Requirements for the fixed cover over the front deck of a pool robot. Its outer surface is supplied; x points forward, z up from the floor.

- It stands on a deck at z 242. Holes at x 54 and 110, y ±124 let 4.2 mm screws through from below, 14 mm beyond the deck.
- Behind it, at x 46.6, a hinged lid begins. Beside it stand the shell's wings, at y ±136 by x 60 and y ±154 by x 180.
- A cable gland M20 x 1.5 enters upright at x 102, y -96. A 46 mm flange, 4 mm thick, lies under the gland on a level seat at z 270; a locknut 26 across flats and 6 thick goes below. The gland's thread is 14 long.
- A latch button, 62 mm wide below, 46 above and 24 high, moves through the nose face at z 213.
- A six-sided outlet grille (surface supplied) passes through the top and is held down by the cover's edge.
- The cable's haul is held by the deck, not here.
- Outdoors, 20,000 a year.

With no haul to carry, the cover is a skin that has to look right and fit round its neighbours. It is moulded in ASA for outdoor use, with a 3.5 mm wall.

Four 9 mm bosses reach down to the deck and take the screws from below, so none shows on top. Their pilots stop 2.4 mm under the surface.

The top slopes at the cable, so a level seat is formed there, 3 mm thick, with a flat underneath for the locknut. Flange, seat and nut add up to 4 + 3 + 6 = 13 mm, inside the 14 mm thread.

The grille's opening widens downward, so its front edge overhangs the grille and holds it. A slide forms the button's window and two 4 mm holes in the nose. The gap to the wings is 0.4 mm, to the lid 0.6 mm. A bevel of 8 by 2 mm runs along the sides and the lip.

The model, in CadQuery:

```python
"""Front cover."""

import cadquery as cq
from math import hypot, radians, tan

WALL = 3
DRAFT, FINE = 1, 0.6  # degrees: on walls; on ribs, bosses and bores
SEAM = 0.4  # gap between the outer mouldings
FAR = 300  # reach of a cut that goes right through
SIDES = (-1, 1)  # right, left
PILOT = {2.9: 2.3, 3.5: 2.8, 4.2: 3.3}  # holes and bosses for the tapping screws
BOSS = {2.9: 6.5, 3.5: 7.5, 4.2: 9}
SKIN = [(50, -203, 206, 187, 50, 40), (139, -197, 203, 183, 52, 42), (165, -194, 199, 181, 53, 43), (192, -190, 193, 178, 54, 45),
        (220, -186, 181, 175, 56, 50), (242, -182, 168, 172, 58, 55), (252, -179, 160, 166, 56, 57), (260, -174, 151, 155, 54, 57),
        (267, -166, 140, 139, 50, 55), (272, -157, 128, 119, 44, 50), (276, -143, 110, 88, 38, 42), (278, -95, 65, 36, 20, 20)]
BOW_TAIL, BOW_NOSE, BOW_SIDE, BOW_SPAN = 12, 4, 3, 180  # how far each face falls back from its middle, over that span
DECK_Z = 242
LID_SEAM = [(32, DECK_Z), (43, 256), (47, 268)]
SCOOP_HALF = [(20, 136), (60, 136), (100, 137), (140, 143), (180, 154), (220, 166)]  # x, half width between the shell's wings at the deck's height
SLOT_X = 183
VENT_D = 4
LIP_Z, LIP_CORNER, LIP_VENT = 188, (18, 16), (63, 197)
COVER_WALL, COVER_PROUD, COVER_BEVEL = 3.5, 2.5, (8, 2)
GRILLE = [(261, 142, 43, 63.3, 10, 44), (274, 133, 42, 63, 10.5, 43), (288, 118, 34, 48, 24, 34)]  # height, nose x and half width, widest half width, tail x and half width
GRILLE_WIDEST_X = 48
ENTRY_X = 102
ENTRY_Y = -96
ENTRY_Z = 270
ENTRY_D = 46
BUTTON_Z, BUTTON_H, BUTTON_W = 213, 24, (62, 46)
COVER_SCREWS = [(x, s * 124) for x in (54, 110) for s in SIDES]


def slope(angle):
    return tan(radians(angle))


def post(at, way, d, length, draft=FINE):
    """A round boss or core pin: d across where it starts, narrowing by the draft along its way."""
    return cq.Solid.makeCone(d / 2, d / 2 - length * slope(draft), length, cq.Vector(*at), cq.Vector(*way))


def pilot(at, way, screw, length):
    """The cored hole for a tapping screw."""
    return post(at, way, PILOT[screw] + 0.15, length)


UP = (0, 0, 1)
DOWN = (0, 0, -1)


def even(rows, count):
    """Rows at even steps, on curves that pass through the given ones and never overshoot them."""
    steps = [hypot(b[0] - a[0], max(abs(v - u) for u, v in zip(a[1:4], b[1:4]))) for a, b in zip(rows, rows[1:])]
    rates = [[(v - u) / h for u, v in zip(a, b)] for a, b, h in zip(rows, rows[1:], steps)]
    slopes = [rates[0], *([2 * p * q / (p + q) if p * q > 0 else 0 for p, q in zip(a, b)] for a, b in zip(rates, rates[1:])), rates[-1]]
    out = []
    for i in range(count):
        s, k = i * sum(steps) / (count - 1), 0
        while k < len(steps) - 1 and s > steps[k]:
            s, k = s - steps[k], k + 1
        t, h = s / steps[k], steps[k]
        out.append([(1 + 2 * t) * (1 - t) ** 2 * a + t * (1 - t) ** 2 * h * p + t * t * (3 - 2 * t) * b + t * t * (t - 1) * h * q
                    for a, b, p, q in zip(rows[k], rows[k + 1], slopes[k], slopes[k + 1])])
    return out


def skin_poles(z, tail, nose, half, rear, front):
    """The poles of a section's left half, from the middle of the nose to the middle of the tail."""
    near, far = 0.55, 1.35
    run = (nose - far * front - tail - far * rear) / 3
    corner = lambda x, r, way: [(x, 0), (x, (half - far * r) / 3), (x, half - far * r), (x, half - near * r),
                                (x - way * near * r, half), (x - way * far * r, half), (x - way * (far * r + run), half)]
    middle, reach = (tail + nose) / 2, (nose - tail) / 2
    return [cq.Vector(x - (x - middle) / reach * (BOW_NOSE if x > middle else BOW_TAIL) * (y / BOW_SPAN) ** 2,
                      y * (1 - BOW_SIDE / BOW_SPAN * ((x - middle) / BOW_SPAN) ** 2), z)
            for x, y in corner(nose, front, 1) + corner(tail, rear, -1)[::-1]]


def pole_spline(poles):
    """The cubic B-spline with these poles and even knots, drawn through its points at the knots."""
    back = poles[::-1]
    second = lambda p: (p[1] * 3 + p[2] * 7 + p[3] * 2) * (1 / 12)
    inner = [(a + b * 4 + c) * (1 / 6) for a, b, c in zip(poles[2:], poles[3:], poles[4:-2])]
    points = [poles[0], second(poles), *inner, second(back), back[0]]
    tangents = [(poles[1] - poles[0]) * 3, (back[0] - back[1]) * 3]
    return cq.Edge.makeSpline(points, tangents=tangents, parameters=[float(i) for i in range(len(points))], scale=False)


def skin(depth=0):
    """The body as one solid, or the room that lies so far under its surface."""
    net, sections = [skin_poles(*row) for row in even(SKIN, 26)], []
    for i, row in enumerate(net):
        poles = []
        for j, pole in enumerate(row):
            k = 0 if j < 2 else len(row) - 1 if j > len(row) - 3 else j  # the two halves meet without a crease
            round_it = row[k + 1] - row[k - 1] if k == j and 0 < j < len(row) - 1 else cq.Vector(0, 1 if k == 0 else -1, 0)
            out = round_it.cross(net[min(i + 1, len(net) - 1)][k] - net[max(i - 1, 0)][k]).normalized()
            out = cq.Vector(out.x, out.y, 0) if i == 0 else cq.Vector(*UP) if i == len(net) - 1 else out
            poles.append(pole - out * depth)
        mirrored = [cq.Vector(p.x, -p.y, p.z) for p in poles[::-1]]
        sections.append(cq.Wire.assembleEdges([pole_spline(side) for side in (poles, mirrored)]))
    return cq.Solid.makeLoft(sections)


def bay(floor, corner, wider=0):
    """A trough along the top and the nose, between the shell's two wings."""
    sections = []
    for x, half in SCOOP_HALF:
        half, z, (a, b) = half + wider, floor - wider, (corner[0] + wider, corner[1] + wider)
        base = lambda y: cq.Vector(x, y, z)
        wall = lambda s, height: cq.Vector(x, s * (half + (height - DECK_Z) * slope(DRAFT)), height)
        edges = [cq.Edge.makeLine(base(a - half), base(half - a)), cq.Edge.makeLine(wall(1, FAR), wall(-1, FAR))]
        for s in SIDES:
            edges.append(cq.Edge.makeBezier([base(s * (half - a)), base(s * (half - 0.45 * a)), wall(s, z + 0.45 * b), wall(s, z + b)]))
            edges.append(cq.Edge.makeLine(wall(s, z + b), wall(s, FAR)))
        sections.append(cq.Wire.assembleEdges(edges))
    return cq.Solid.makeLoft(sections)


def grille_form(more=0):
    sections = []
    for z, nose, nose_half, half, tail, tail_half in GRILLE:
        side = [(nose + more, nose_half + more), (GRILLE_WIDEST_X, half + more), (tail - more, tail_half + more)]
        points = [cq.Vector(x, y, 0) for x, y in side + [(x, -y) for x, y in side[::-1]]]
        face = cq.Face.makeFromWires(cq.Wire.makePolygon(points, close=True))
        for point, r in zip(points, (13, 8, 11, 11, 8, 13)):
            corner = min(face.Vertices(), key=lambda v: (v.Center() - point).Length)
            face = face.fillet2D(r + more, [corner])
        sections.append(face.outerWire().moved(cq.Location(cq.Vector(0, 0, z))))
    return cq.Solid.makeLoft(sections, True)


def button_form(x, more=0):
    low, high = BUTTON_Z - BUTTON_H / 2 - more, BUTTON_Z + BUTTON_H / 2 + more
    wide, narrow = BUTTON_W[0] / 2 + 1.4 * more, BUTTON_W[1] / 2 + 0.7 * more
    return (
        cq.Workplane("YZ", origin=(x, 0, 0))
        .polyline([(-wide, low), (wide, low), (narrow, high), (-narrow, high)])
        .close()
        .extrude(FAR - x)
        .edges("|X")
        .fillet(6 + more)
    )


def cover_form(depth=0):
    return skin(depth).moved(cq.Location(cq.Vector(COVER_PROUD, 0, 0)))


entry = (ENTRY_X, ENTRY_Y, ENTRY_Z)

room = cq.Workplane(obj=cover_form(COVER_WALL))
for x, y in COVER_SCREWS:
    room = room.cut(post((x, y, DECK_Z), UP, BOSS[4.2], 35, -FINE))
room = (
    room.cut(post((ENTRY_X, ENTRY_Y, ENTRY_Z - WALL), UP, ENTRY_D + 5, 12, -10))
    .union(post((ENTRY_X, ENTRY_Y, ENTRY_Z - WALL), DOWN, ENTRY_D - 8, 12, -10))  # flat for the locknut
)


def on_rim(edge):
    middle = edge.positionAt(0.5)
    return (abs(middle.y) > SCOOP_HALF[0][1] or middle.z < LIP_Z + 1) and middle.x > SLOT_X / 2


cover = cq.Workplane(obj=cover_form()).intersect(bay(LIP_Z, LIP_CORNER, -SEAM))
show = sorted(cover.faces("%BSPLINE").vals(), key=lambda face: face.Center().z)[-2:]
cover = cover.newObject(show).edges().filter(on_rim).chamfer(*COVER_BEVEL)

vents = (
    cq.Workplane("YZ", origin=(180, 0, 0))
    .pushPoints([(s * LIP_VENT[0], LIP_VENT[1]) for s in SIDES])
    .circle(VENT_D / 2)
    .extrude(FAR - 180)
)
cover = (
    cover.union(post(entry, DOWN, ENTRY_D - 1, 10, -5))  # level seat for the cable's flange
    .cut(post(entry, UP, ENTRY_D + 0.6, 10, -10))
    .cut(room)
    .cut(cq.Solid.makeBox(FAR + LID_SEAM[-1][0] + SEAM / 2, 2 * FAR, FAR, cq.Vector(-FAR, -FAR, 0)))
    .cut(grille_form(SEAM))
    .cut(button_form(168, SEAM / 2))
    .cut(vents)
)

pilot_room = cover_form(2.4)
for x, y in COVER_SCREWS:
    cover = cover.cut(cq.Workplane(obj=pilot((x, y, DECK_Z), UP, 4.2, 30)).intersect(pilot_room))

cover = cover.cut(cq.Workplane("XY", origin=entry).circle(10.2).extrude(-(WALL + 1)))  # M20 gland

result = cover
```
